Design the upper housing of an outdoor servo, which also bolts it to its frame. Z = 0 is the seam with a 40 x 20 mm middle case, level with the frame's face; X = Y = 0 is the case's centre. Frame screws lie on 49.5 x 10 mm.

An output shaft at X = 10 runs in a 6 x 12 x 3 bearing from Z = 8.8, with a 6 x 1 O-ring above it. A bush, 4 mm outside with a 5 mm flange, sits at X = -0.8, its face at Z = 8.8. A 1.475 mm pin ends at X = -9.8, Z = 11.6. The largest gear is 16.8 mm across, at X = 10, up to Z = 5.7. A 15 mm gear at X = -0.8 reaches Z = 8.45, and the pinions at X = -0.8 and -9.8 reach Z = 8.6. An arm sweeps above Z = 14.2.

Four 2 mm tapping screws rise at X = ±17.3, Y = ±7.3 to Z = 6, pulling 150 N each. They also clamp a gear deck, whose corners lie at Z = -0.8, in the middle case's 37.7 x 17.7 mm rebate. The deck's 37.5 x 17.5 mm rim rises to Z = 0.9, but is open along both sides from X = -9 to 7.2. Round it a 0.7 mm sealing cord lies in the seam, in a gland 0.52 mm deep in the middle case. The bearing takes 465 N and the frame screws 3.38 N m. Yearly need: 100,000.

One moulding in PA6-GF30 can combine housing, bearing seat and mounting ears, and everything draws along Z, with 0.6 degrees of draft on the walls.

Walls are 1.2 mm at the seam, which leaves the largest gear about 0.35 mm a side. The bearing is pressed into an 11.92 mm seat. Above it a 7.5 mm gland squeezes the O-ring by 25%, and the bearing keeps the ring in. Bosses hold the bush and the pin, and 0.9 mm webs tie them to the roof. The shaft's outer boss stops at Z = 13.8, 0.4 mm under the arm.

The ears are 3.2 mm thick, each with a 1.5 mm rib running up to the end wall, since they pass the whole torque to the frame. Their 4.5 mm holes are open towards the tips.

Screw bosses with 1.6 mm pilot holes run 0.8 mm below the rim. There they press on the deck's corners and back the seam's sealing cord.

CAD program (CadQuery, mm):

```python
"""Top cover. Z = 0 is the base of the servo's case, so the seam, the brief's Z = 0, lies at Z = 27.7 here."""

import math
import cadquery as cq

CASE_L, CASE_W, CASE_H, CORNER_R = 40, 20, 40.4, 1.5
DRAFT = 0.6
WALL = 1.0
UPPER_SEAM = 27.7
SCREW_X, SCREW_Y = 17.3, 7.3
SCREW_PILOT = 1.6
SCREWS = [(sx * SCREW_X, sy * SCREW_Y) for sx in (1, -1) for sy in (1, -1)]
SPIGOT_L, SPIGOT_W, SPIGOT_R = 37.5, 17.5, 0.9  # outline of the deck and of the covers' spigots
SPIGOT_PLAY = 0.05
LEAD_IN = 0.3
MOTOR_PINION, WHEEL_1 = (0.3, 9), (0.3, 51)  # module, teeth
PINION_3, OUTPUT_WHEEL = (0.4, 13), (0.4, 41)


def centres(pinion, wheel):
    return pinion[0] * (pinion[1] + wheel[1]) / 2


OUTPUT_X = 10
CENTRE_X = round(OUTPUT_X - centres(PINION_3, OUTPUT_WHEEL), 3)
MOTOR_X = round(CENTRE_X - centres(MOTOR_PINION, WHEEL_1), 3)
HEAD_ROOM = 0.2
TRAIN_TOP = 36.3
THRUST_Z = TRAIN_TOP + HEAD_ROOM
SHORT_PIN_D, SHORT_PIN_Z, SHORT_PIN_L = 1.475, 28.3, 11                 # 1.5 d7
COVER_BUSH_D = 4
BUSH_L, BUSH_FLANGE_T, BUSH_GRIP = 2.1, 0.3, 0.04
UPPER_BEARING_D, UPPER_BEARING_W = 12, 3
UPPER_BEARING_Z, UPPER_SEAT_D = 36.5, UPPER_BEARING_D - 0.08
LOWER_BEARING_Z = 27.2
RELIEF_STEP, RELIEF_H = 1.4, 0.2                                      # only the outer rings meet their seats' floors
GLAND_D = 7.5
GLAND_H = 1.3
LIP_BORE = 6.3
SHOULDER = [(-20, 37.2), (3.4, 40), (13.4, 40), (20, 36.3)]           # the side walls' upper edge
ROOF = [(-18.5, 36.7), (-16.3, CASE_H), (13.6, CASE_H), (19.3, 37.1)]
ROOF_W, ROOF_T, ROOF_R, RIDGE_R, BLEND = 18, 1.3, 1.2, 2.5, 0.3
BOSS_D, BOSS_TOP, BOSS_FOOT_D, BOSS_FOOT = 12.2, 41.5, 18.4, 37
LABEL_X, LABEL_L, LABEL_W, LABEL_DEPTH = -9.7, 10.6, 16, 0.2
DIMPLE_X, DIMPLE_D, DIMPLE_DEPTH = -6, 1.8, 0.4
GROOVE_X, GROOVE_W, GROOVE_R, GROOVE_DEPTH = -3.5, 1.1, 2.7, 0.3
EAR_SPAN, EAR_W, EAR_T, EAR_R = 54.5, 18.6, 3.2, 2.5
MOUNT_L, MOUNT_W, MOUNT_D, MOUNT_GAP = 49.5, 10, 4.5, 2.3            # standard servo mount, open towards the tips
RIB_T, RIB = 1.5, [(19.5, 33), (21.5, 33), (26, 31.4)]
COVER_BOSS_R, COVER_HOLE_TOP, GEAR_ROOM_R = 2, 34.6, 8.65
BEARING_BOSS_D, BUSH_BOSS_D, PIN_BOSS_D, WEB_T, WEB_Z = 14.6, 6.4, 4.4, 0.9, 37.3
APRON_X, APRON_L, APRON_T = -1.2, 15, 0.6                             # backs the gasket where the deck's rim is open
PLATFORM_TOP = LOWER_BEARING_Z - 0.3
EDGE_BREAK = 0.2


def level(z, x=0):
    return cq.Workplane("XY", origin=(x, 0, z))


def rounded_rect(length, width, radius):
    return cq.Sketch().rect(length, width).vertices().fillet(radius).reset()


def side_view(edge, floor, half_width, sink=0.0, ridge=0.0):
    """The room under a line of (x, z) points, to both sides of the servo's middle plane; ridge rounds its last corner."""
    points = [(edge[0][0], floor), (edge[-1][0], floor), *[(x, z - sink) for x, z in reversed(edge)]]
    view = cq.Workplane("XZ", origin=(0, half_width, 0)).polyline(points).close().extrude(2 * half_width)
    if ridge:
        view = view.edges("|Y").edges(">>X[-2]").fillet(ridge)
    return view


def make_bosses():
    """Four round screw posts, each run out into its corner, clear of the output wheel, and two aprons.

    They have their nominal size at the seam and widen towards the roof.
    """
    slope = math.tan(math.radians(DRAFT))
    growth = (CASE_H - UPPER_SEAM) * slope
    height = CASE_H - PLATFORM_TOP
    post_r = COVER_BOSS_R + growth
    outline = (
        cq.Sketch()
        .push([(x + math.copysign(2, x), y + math.copysign(2, y)) for x, y in SCREWS])
        .rect(2 * post_r + 4, 2 * post_r + 4)
        .reset()
        .vertices()
        .fillet(post_r)
        .reset()
    )
    posts = level(CASE_H).placeSketch(outline).extrude(-height, taper=DRAFT)
    wheel_room = cq.Solid.makeCone(
        GEAR_ROOM_R + (UPPER_SEAM - PLATFORM_TOP) * slope,
        GEAR_ROOM_R - growth,
        height,
        cq.Vector(OUTPUT_X, 0, PLATFORM_TOP),
    )
    aprons = (
        level(CASE_H, APRON_X)
        .pushPoints([(0, -SPIGOT_W / 2), (0, SPIGOT_W / 2)])
        .rect(APRON_L + 2 * growth, 2 * APRON_T + 2 * growth)
        .extrude(-height, taper=DRAFT)
    )
    return posts.cut(wheel_room).union(aprons)


def make_cover_room():
    """The gear room under the top cover's roof, before its bosses go in."""
    vault = [(ROOF[0][0] + ROOF_T, ROOF[0][1] - ROOF_T / 2), (ROOF[1][0] + ROOF_T / 2, CASE_H - ROOF_T), (OUTPUT_X, CASE_H - ROOF_T)]
    return (
        level(UPPER_SEAM)
        .placeSketch(rounded_rect(SPIGOT_L + 2 * SPIGOT_PLAY, SPIGOT_W + 2 * SPIGOT_PLAY, SPIGOT_R + SPIGOT_PLAY))
        .extrude(CASE_H - UPPER_SEAM, taper=DRAFT)
        .intersect(side_view(SHOULDER, UPPER_SEAM, CASE_W, sink=WALL + 0.1))
        .union(side_view(vault, UPPER_SEAM + 1, ROOF_W / 2 - WALL - 0.1))
    )


roof = (
    level(ROOF[0][1] - 1, (ROOF[0][0] + ROOF[-1][0]) / 2 - 1)
    .placeSketch(rounded_rect(ROOF[-1][0] - ROOF[0][0] + 2, ROOF_W + 0.1, 1))
    .extrude(6, taper=DRAFT)
    .intersect(side_view(ROOF, UPPER_SEAM, CASE_W, ridge=RIDGE_R))
    .edges()
    .filter(lambda e: e.Center().x < ROOF[1][0] - 0.5 and abs(e.Center().y) > 1)
    .fillet(ROOF_R)
)
ears = (
    level(UPPER_SEAM)
    .placeSketch(rounded_rect(EAR_SPAN, EAR_W, EAR_R))
    .extrude(EAR_T, taper=DRAFT)
    .faces(">Z")
    .edges()
    .fillet(BLEND)
)
bosses = make_bosses()
# The screw bosses and two aprons run on below the rim as spigots with a lead-in, and carry the gasket
spigots = (
    level(UPPER_SEAM)
    .placeSketch(rounded_rect(SPIGOT_L, SPIGOT_W, SPIGOT_R))
    .extrude(PLATFORM_TOP - UPPER_SEAM, taper=DRAFT)
    .faces("<Z")
    .edges()
    .chamfer(EDGE_BREAK)
    .intersect(bosses)
)

# Walls with a blended shoulder, raised roof and shaft boss
cover = (
    level(UPPER_SEAM)
    .placeSketch(rounded_rect(CASE_L, CASE_W, CORNER_R))
    .extrude(CASE_H - UPPER_SEAM, taper=DRAFT)
    .intersect(side_view(SHOULDER, UPPER_SEAM, CASE_W, ridge=RIDGE_R))
    .edges()
    .filter(lambda e: e.Center().z > SHOULDER[-1][1] - 1 and (abs(e.Center().y) > 1 or abs(e.Center().x) > CASE_L / 2 - 1))
    .fillet(BLEND)
    .union(roof)
    .union(cq.Solid.makeCone(BOSS_FOOT_D / 2, BOSS_D / 2, BOSS_TOP - BOSS_FOOT, cq.Vector(OUTPUT_X, 0, BOSS_FOOT)))
)

# Ears with their ribs and open holes
rib = side_view(RIB, UPPER_SEAM + 1, RIB_T / 2)
mount_holes = (
    level(UPPER_SEAM + EAR_T)
    .rarray(MOUNT_L, MOUNT_W, 2, 2)
    .circle(MOUNT_D / 2 + EAR_T * math.tan(math.radians(DRAFT)))
    .extrude(-EAR_T, taper=DRAFT)
)
mount_gaps = level(UPPER_SEAM + EAR_T).rarray(EAR_SPAN, MOUNT_W, 2, 2).rect(MOUNT_D, MOUNT_GAP).extrude(-EAR_T, taper=DRAFT)
cover = cover.union(ears).union(rib).union(rib.mirror("YZ")).cut(mount_holes).cut(mount_gaps)

# Label recess, dimple and groove in the roof
groove = (
    cq.Sketch()
    .circle(GROOVE_R + GROOVE_W)
    .push([(GROOVE_W / 2, 0)])
    .rect(GROOVE_W, CASE_W)
    .reset()
    .circle(GROOVE_R, mode="s")
    .push([(-CASE_W / 2, 0)])
    .rect(CASE_W, CASE_W, mode="s")
    .reset()
    .clean()
)
cover = (
    cover.cut(level(CASE_H, LABEL_X).placeSketch(rounded_rect(LABEL_L, LABEL_W, 0.5)).extrude(-LABEL_DEPTH))
    .cut(level(CASE_H, DIMPLE_X).circle(DIMPLE_D / 2).extrude(-DIMPLE_DEPTH))
    .cut(level(CASE_H, GROOVE_X).placeSketch(groove).extrude(-GROOVE_DEPTH))
)

# Gear room with screw bosses, bearing boss, pin bosses and webs
room = make_cover_room().cut(bosses)
for x, d, z in (
    (OUTPUT_X, BEARING_BOSS_D, UPPER_BEARING_Z),
    (CENTRE_X, BUSH_BOSS_D, THRUST_Z + BUSH_FLANGE_T),
    (MOTOR_X, PIN_BOSS_D, THRUST_Z),
):
    room = room.cut(level(z, x).circle(d / 2).extrude(CASE_H - z))
webs = (
    level(WEB_Z)
    .rect(CASE_L, WEB_T)
    .extrude(CASE_H - WEB_Z)
    .pushPoints([(OUTPUT_X, 0), (CENTRE_X, 0), (MOTOR_X, 0)])
    .rect(WEB_T, CASE_W)
    .extrude(CASE_H - WEB_Z)
)
cover = cover.cut(room.cut(webs)).union(spigots)

# Seats of bearing, seal, bush and pin, and the screws' pilot holes
for x, z, d, h in (
    (OUTPUT_X, UPPER_BEARING_Z, UPPER_SEAT_D, UPPER_BEARING_W),
    (OUTPUT_X, UPPER_BEARING_Z, UPPER_BEARING_D - RELIEF_STEP, UPPER_BEARING_W + RELIEF_H),
    (OUTPUT_X, UPPER_BEARING_Z, GLAND_D, UPPER_BEARING_W + GLAND_H),
    (OUTPUT_X, UPPER_BEARING_Z, LIP_BORE, BOSS_TOP - UPPER_BEARING_Z),
    (CENTRE_X, THRUST_Z + BUSH_FLANGE_T, COVER_BUSH_D - BUSH_GRIP, BUSH_L + 0.1),
    (MOTOR_X, THRUST_Z, SHORT_PIN_D, SHORT_PIN_Z + SHORT_PIN_L + 0.1 - THRUST_Z),
):
    cover = cover.cut(level(z, x).circle(d / 2).extrude(h))
cover = (
    cover.cut(cq.Solid.makeCone(UPPER_BEARING_D / 2 + LEAD_IN, UPPER_SEAT_D / 2, LEAD_IN, cq.Vector(OUTPUT_X, 0, UPPER_BEARING_Z)))
    .cut(cq.Solid.makeCone(SHORT_PIN_D / 2 + EDGE_BREAK, SHORT_PIN_D / 2, EDGE_BREAK, cq.Vector(MOTOR_X, 0, THRUST_Z)))
    .cut(level(PLATFORM_TOP).pushPoints(SCREWS).circle(SCREW_PILOT / 2).extrude(COVER_HOLE_TOP - PLATFORM_TOP))
)

result = cover
```
